An encoder reads a small magnet on the end of a motor's rotor. This part carries the magnet.

Distances run along the rotor's axis, away from the sensor.
- Magnet: 6 mm across and 3 mm thick, magnetised across its diameter, from 9.5 to 12.5. Its front face stays open to the sensor.
- Rotor shaft: steel, 8 mm across, ends at 19, with a hole 5 mm wide and 5.5 mm deep.
- Steel within about 5 mm of the magnet would short its field.
- A brake hub with an 8 mm bore is slid on over this part afterwards.
- The brake's steel body stands still round this part, with a 15 mm bore, from 12 to 36.
- It turns at 2400 rpm and carries no other load. The magnet must run true to the shaft.
- Dry, with some brake dust. 400 a year.

The magnet's back is 6.5 mm from the steel shaft, and that distance must be bridged by something non-magnetic. Aluminium 6061-T6 does it, and turns quickly from bar.

The brake's steel body comes nearer than the shaft. Its bore begins at 12, so the last 0.5 mm of the magnet lies inside it, 4.5 mm from steel where about 5 is needed. The magnet's size and place are given, so the brake's designer is asked to open that bore to 16 mm from 12 to 15, which leaves 5 mm all round. The holder stays the same.

The body is 7.9 mm across, so the brake hub's 8 mm bore passes over it. That leaves a wall of 0.9 mm round the magnet, enough for a part that holds less than a gram.

A spigot of 4.97 mm, 5 mm long, centres it in the shaft's hole. The hole is half a millimetre deeper, so the shoulder seats at 19 and sets the magnet's distance. The magnet lies in a recess 6.05 mm wide and 3 mm deep, flush with the front.

Both fits are made for glue: 0.03 mm of play at the spigot and 0.05 mm at the magnet. Nothing pulls on either joint. Small chamfers ease both ends in.

CAD program (OpenSCAD, mm):

```openscad
// Magnet holder. Aluminium: it keeps the encoder's magnet 6.5 off the steel shaft, which would short its field.

$fn = 96;

FIT = 0.03;
MAGNET_Z = 9.5;
ROTOR_END = 19;

MAGNET_D = 6;
MAGNET_T = 3;
HOLDER_D = 7.9;
HOLDER_SPIGOT = 5;
HOLDER_SPIGOT_L = 5;

HOLDER_CHAMFER = 0.3;
SPIGOT_CHAMFER = 0.4;

module holder() {
    pocket_r = MAGNET_D / 2 + 0.025;
    holder_r = HOLDER_D / 2;
    spigot_r = (HOLDER_SPIGOT - FIT) / 2;
    top = ROTOR_END + HOLDER_SPIGOT_L;

    rotate_extrude()
        polygon([
            [0, MAGNET_Z + MAGNET_T],
            [pocket_r, MAGNET_Z + MAGNET_T],
            [pocket_r, MAGNET_Z],
            [holder_r - HOLDER_CHAMFER, MAGNET_Z],
            [holder_r, MAGNET_Z + HOLDER_CHAMFER],
            [holder_r, ROTOR_END],
            [spigot_r, ROTOR_END],
            [spigot_r, top - SPIGOT_CHAMFER],
            [spigot_r - SPIGOT_CHAMFER, top],
            [0, top]
        ]);
}

holder();
```
